A toy quadcopter needs a rail outside its blades, so that they don't touch a wall in a slow drift. This part guards one corner. Origin: the craft's middle at ground level.

- Rotor at (95, 95): blades reach 78 mm from its axis, no lower than 42.
- Foot under the rotor: its corners, from the rotor's axis with x outward, go from (11.7, ±7), (-1, ±14.3), (-15.4, ±6.3) at height 20 to (15.7, ±10.7), (-1, ±21.2), (-21, ±9.8) at 27.5, and their radius from 4 to 5 mm. Pockets 4.7 mm wide, roofs at 25.7, at (83, 105.6) and (105.6, 83), for 1.4 x 5 mm screws from below.
- Next guard: its rail ends at y = 0, centred on x = 166.5 at height 42.5, 5.3 mm wide in plan and rising 33 degrees outward. Two 1.8 mm pegs under it, at y = -2.6 and -7.8, reach down to 39.2.
- The craft may be 400 mm square.
- Press limit: 250 x 250 mm.
- 200,000 a year, as light as possible.

Lightness comes first here, so I accept a slender guard that suits slow bumps only. It is one polypropylene moulding, about 210 mm long, which the press can take.

A collar wraps the flare of the foot, and two ears fill its pockets and take the screws. From the collar two struts run outward as channels, 5.4 mm wide and open below, with webs mostly 0.7 mm thick. They stay below about 33 under the blades, at least 9 mm clear, and rise to the rail outside them.

The rail keeps the 5.3 mm width and 33 degree lean of its neighbour. It is 0.85 mm thick at its edges and 1.6 mm at its crown, measured upright, and passes the blade tips with about 11 mm to spare.

At the waist a tongue runs on under the neighbour's end. Its two sockets have six flats, 1.7 mm across, which bite the 1.8 mm pegs without glue.

The part in CadQuery (millimetres):

```python
"""Socket guard. The half whose tongue lies under its neighbour's end."""

import math
import cadquery as cq

WALL = 0.7  # polypropylene airframe
DRAFT = math.tan(math.radians(0.6))
SMALL_CLEAR = 1.6
SMALL_WELL = 3.0
SCREW_SEAT = 0.8  # plastic under a screw's head
ROTOR_XY = 95
ARM_Z = 27.5
CAP_Z = 38
NECK_RING = (20, (11.7, 7), (-1, 14.3), (-15.4, 6.3), 4)
POD_SEAM_RING = (ARM_Z, (15.7, 10.7), (-1, 21.2), (-21, 9.8), 5)
FLARE_WALL = 1.28 * WALL  # level, through the sloping flare
FOOT_SCREWS = [(-1, y) for y in (-16, 16)]
EAR_D = SMALL_WELL + 2 * WALL + 0.1
COLLAR_Z, COLLAR_TOP_Z, COLLAR_PLAY = 20.2, 25.7, 0.05
COLLAR_END, COLLAR_END_R = ((4, 24), (-14, 13.6), (-9.5, 5.5)), 4.5  # the plan that trims each end of the collar
WAIST_X, WAIST_Y, WAIST_Z = 166.5, 10.5, 42.5
RAIL_BENDS = (((199.5, 125), 30), ((154, 171), 200), ((120.5, 198), 16))  # corner in plan, radius
RAIL_TIP = (93.5, 192)
RAIL_HEIGHTS = (WAIST_Z, 44.7, 45.9, 46.5, 47, 46.6, 44.2, 39)  # at even steps from waist to tip
RAIL_W, RAIL_EDGE, RAIL_T, RAIL_LEAN = 5.3, 0.85, 1.6, 33  # width in plan, upright thickness at its edges and at its crown, degrees up toward the outside
RAIL_STEPS = 44
STRUTS = (((100.5, 107.5), 52.3), ((108, 88), -25))  # start inside the collar, heading
STRUT_W, STRUT_ROUND, STRUT_KNEE, STRUT_KNEE_Z = 5.4, 0.6, 10, 33.2  # the knee lies this far inside the rail
PEG_YS, PEG_D, PEG_L, PEG_BITE, SOCKET_D = (-2.6, -7.8), 1.8, 3, 0.1, 3.4


def post(d, root_z, end_z):
    """A drafted round, d across at its free end."""
    length = abs(end_z - root_z)
    return cq.Solid.makeCone(
        d / 2 + DRAFT * length, d / 2, length, cq.Vector(0, 0, root_z), cq.Vector(0, 0, end_z - root_z)
    )


def pin(d, z0, z1):
    """A straight round between two heights."""
    return cq.Solid.makeCylinder(d / 2, abs(z1 - z0), cq.Vector(0, 0, min(z0, z1)))


def rounded(corners, radius, z):
    """A level polygon with round corners."""
    outline = cq.Wire.makePolygon([cq.Vector(p.x, p.y, z) for p in corners], close=True)
    return outline.fillet2D(radius, outline.Vertices())


def pod_ring(z):
    """Corners and corner radius of the foot's flare at a height."""
    low, high = NECK_RING, POD_SEAM_RING
    t = (z - low[0]) / (high[0] - low[0])
    half = [cq.Vector(a) + (cq.Vector(b) - cq.Vector(a)) * t for a, b in zip(low[1:4], high[1:4])]
    return half + [cq.Vector(p.x, -p.y) for p in reversed(half)], low[4] + (high[4] - low[4]) * t


def pod_section(z, inset=0):
    corners, radius = pod_ring(z)
    moved = []
    for before, corner, after in zip(corners[-1:] + corners[:-1], corners, corners[1:] + corners[:1]):
        a, b = (before - corner).normalized(), (after - corner).normalized()
        moved.append(corner + (a + b) * (inset / a.cross(b).Length))
    return rounded(moved, radius - inset, z)


POD = cq.Location((ROTOR_XY, ROTOR_XY, 0), (0, 0, 1), 45)


def rail_stations():
    """Middle of the rail at even steps from the waist's corner to the tip, each with the level way to the outside."""
    points = [cq.Vector(WAIST_X, WAIST_Y), *(cq.Vector(corner) for corner, _ in RAIL_BENDS), cq.Vector(RAIL_TIP)]
    edges, last = [], points[0]
    for before, corner, after, (_, radius) in zip(points, points[1:], points[2:], RAIL_BENDS):
        a, b = (before - corner).normalized(), (after - corner).normalized()
        run = radius / math.tan(a.getAngle(b) / 2)
        edges.append(cq.Edge.makeLine(last, corner + a * run))
        edges.append(cq.Edge.makeTangentArc(corner + a * run, a * -1, corner + b * run))
        last = corner + b * run
    plan = cq.Wire.assembleEdges([*edges, cq.Edge.makeLine(last, points[-1])])
    heights = cq.Edge.makeSpline(
        [cq.Vector(k, z) for k, z in enumerate(RAIL_HEIGHTS)], parameters=list(range(len(RAIL_HEIGHTS)))
    )
    stations = []
    for k in range(RAIL_STEPS + 1):
        t = k / RAIL_STEPS
        along = plan.tangentAt(t)
        z = heights.positionAt(t * (len(RAIL_HEIGHTS) - 1), mode="parameter").y
        stations.append((plan.positionAt(t) + cq.Vector(0, 0, z), cq.Vector(along.y, -along.x)))
    stations[0] = (stations[0][0], cq.Vector(1, 0))
    return stations


def rail_section(middle, outward):
    """Flat below and crowned on top."""
    across = (outward + cq.Vector(0, 0, math.tan(math.radians(RAIL_LEAN)))) * (RAIL_W / 2)
    inner, outer = middle - across, middle + across
    half = cq.Vector(0, 0, RAIL_EDGE / 2)
    crown = cq.Edge.makeThreePointArc(outer + half, middle - half + cq.Vector(0, 0, RAIL_T), inner + half)
    flats = cq.Wire.makePolygon([inner + half, inner - half, outer - half, outer + half])
    return cq.Wire.assembleEdges([*flats.Edges(), crown])


def waist_section(y, drop=0):
    return rail_section(cq.Vector(WAIST_X, y, WAIST_Z - drop), cq.Vector(1, 0))


def strut_rows(place, stations):
    """Rows of (distance from the start, top, depth, upright thickness of the web, skew) along a strut; the last ones lie along the rail."""
    frame = cq.Plane(place)
    rail = [frame.toLocalCoords(middle) for middle, _ in stations]
    a, b = next((a, b) for a, b in zip(rail, rail[1:]) if a.y <= 0 < b.y)
    meet, skew = a + (b - a) * (a.y / (a.y - b.y)), (b - a).x / (b - a).y
    knee, lean = meet.x - STRUT_KNEE, math.tan(math.radians(RAIL_LEAN))
    root, edge = COLLAR_TOP_Z - 0.05, RAIL_W / 2 + 0.3
    return (
        (0, root, 5.3, 0.8, 0),
        (5, root, 5.3, 0.8, 0),
        (8, root - 0.7, 4.4, 0.75, 0),
        (13, root - 0.6, 3.8, WALL, 0),
        (knee - 5, STRUT_KNEE_Z - 0.9, 2.7, WALL, 0),
        (knee - 2.5, STRUT_KNEE_Z - 0.1, 3, 0.85, 0),
        (knee - 0.5, STRUT_KNEE_Z + 1.4, 3.7, 1.2, skew / 2),
        (knee + 1.5, STRUT_KNEE_Z + 4, 4.6, 1.5, skew),
        (meet.x - edge, meet.z - edge * lean + 0.45, 3.8, 1.5, skew),
        (meet.x + 0.5, meet.z + 0.5 * lean + 0.4, 1.5, 1.1, skew),
    )


def strut_section(x, top, depth, web, skew):
    """A channel, open below, with draft inside and out and round shoulders."""
    wide, draft = STRUT_W / 2, 0.05
    half = [
        (wide - WALL - 2 * draft, top - web),
        (wide - WALL - draft, top - depth),
        (wide - draft, top - depth),
        (wide, top),
    ]
    points = half + [(-y, z) for y, z in reversed(half)]
    section = cq.Wire.makePolygon([cq.Vector(x + skew * y, y, z) for y, z in points], close=True)
    return section.fillet2D(STRUT_ROUND, [v for v in section.Vertices() if v.Z > top - 0.01])


def collar_body(outside):
    """The flare of the foot, grown by so much, in the guard's quarter."""
    return cq.Solid.makeLoft([pod_section(z, -outside) for z in (COLLAR_Z, COLLAR_TOP_Z)], True).moved(POD)


def guard_half():
    """Collar, two struts and the rail from the middle of the waist to its tip."""
    stations = rail_stations()
    guard = cq.Workplane(obj=cq.Solid.makeLoft([rail_section(*station) for station in stations]))

    # round tip
    tip, outward = stations[-1]
    tip_plane = cq.Plane(tip - cq.Vector(0, 0, 10), cq.Vector(-outward.y, outward.x, 0), cq.Vector(0, 0, 1))
    tip_round = cq.Workplane(tip_plane).moveTo(-RAIL_W / 2 - 0.4, 0).circle(RAIL_W / 2 + 0.3).extrude(20)
    guard = guard.cut(cq.Workplane(tip_plane).moveTo(-1.6 + 4 / 2, 0).rect(4, 2 * RAIL_W).extrude(20).cut(tip_round))

    guard = guard.union(cq.Solid.makeLoft([waist_section(0), waist_section(WAIST_Y)], True))
    for start, heading in STRUTS:
        place = cq.Location((*start, 0), (0, 0, 1), heading)
        sections = [strut_section(*row).moved(place) for row in strut_rows(place, stations)]
        guard = guard.union(cq.Solid.makeLoft(sections, True))

    half = [(COLLAR_END[0][1], COLLAR_END[0][1]), *COLLAR_END]
    outline = half + [(x, -y) for x, y in reversed(half)]
    plan = cq.Sketch().polygon(outline + outline[:1]).vertices("<X").fillet(COLLAR_END_R)
    collar = (
        cq.Workplane(cq.Plane(POD))
        .placeSketch(plan)
        .extrude(CAP_Z)
        .intersect(cq.Workplane(obj=collar_body(COLLAR_PLAY + FLARE_WALL)))
    )
    guard = guard.union(collar)

    ears = [POD * cq.Location((x, y, 0)) for x, y in FOOT_SCREWS]
    hollow = cq.Workplane(obj=collar_body(COLLAR_PLAY))
    for ear in ears:
        hollow = hollow.cut(cq.Workplane(obj=post(EAR_D, NECK_RING[0], COLLAR_TOP_Z).moved(ear)))
    guard = guard.cut(hollow)
    for ear in ears:
        guard = guard.cut(cq.Workplane(obj=post(SMALL_WELL, NECK_RING[0], COLLAR_TOP_Z - SCREW_SEAT).moved(ear)))
        guard = guard.cut(cq.Workplane(obj=pin(SMALL_CLEAR, NECK_RING[0], COLLAR_TOP_Z).moved(ear)))
    return guard


drop = RAIL_T
end_z = WAIST_Z - PEG_L - 0.6
tongue = cq.Solid.makeLoft(
    [waist_section(-WAIST_Y + 0.2, drop), waist_section(0, drop), waist_section(1.5, drop / 2), waist_section(5, 0.2)],
    True,
)
guard = guard_half().union(tongue)

# sockets end at the leaning underside of the tongue
above = (
    cq.Workplane(
        cq.Plane((WAIST_X, 0, WAIST_Z - drop), (0, 1, 0), (-math.tan(math.radians(RAIL_LEAN)), 0, 1))
    )
    .rect(40, 40)
    .extrude(20)
)
for y in PEG_YS:
    socket = post(SOCKET_D, WAIST_Z + RAIL_T, end_z).moved(cq.Location((WAIST_X, y, 0)))
    guard = guard.union(cq.Workplane(obj=socket).cut(above))

# six flats bite the round peg
flats = (
    cq.Workplane("XY", origin=(0, 0, end_z))
    .pushPoints([(WAIST_X, y) for y in PEG_YS])
    .polygon(6, (PEG_D - PEG_BITE) / math.cos(math.pi / 6))
    .extrude(WAIST_Z + RAIL_T - end_z)
)

result = guard.cut(flats)
```
